An installer clamps a coaxial cable's braid to a plug with this piece, using a hand tool. It carries any pull on the cable.

From the shoulder at the front of the plug's tail:

- Tail 4.3 mm across and 9 mm long, knurled, with the braid spread over it
- Behind the tail, the cable's jacket, about 5.0 mm across, which should be gripped too
- The piece is threaded onto the cable first and must slide along the jacket
- Hexagon die of 5.41 mm
- At most 18 mm long
- Supplied loose with each plug, 500,000 a year; indoor and outdoor use

The piece has to change shape once and stay there, so it is a plain length of soft drawn copper tube, sawn to length, tumbled and nickel plated. Hard tube would spring back or split in the die.

The 5.5 mm bore slides over the 5.0 jacket with 0.25 mm a side. Over the tail it leaves (5.5 - 4.3) / 2 = 0.6 mm for the braid. A 0.5 mm wall makes the outside 6.5 mm, which the 5.41 die closes firmly.

At 12.7 mm long it covers the whole 9 mm tail and 3.7 mm of jacket, so the jacket is held as well as the braid. Both ends are alike, so it can be threaded on either way round. The pull it holds is to be tested on crimped cables.

The model, in CadQuery:

```python
"""Ferrule."""

import cadquery as cq

FERRULE_D, FERRULE_WALL, FERRULE_L = 6.5, 0.5, 12.7  # RG58: for the 5.41 hexagon die
outer = FERRULE_D
bore = FERRULE_D - 2 * FERRULE_WALL
length = FERRULE_L

result = cq.Workplane("XY").circle(outer / 2).circle(bore / 2).extrude(length)
```
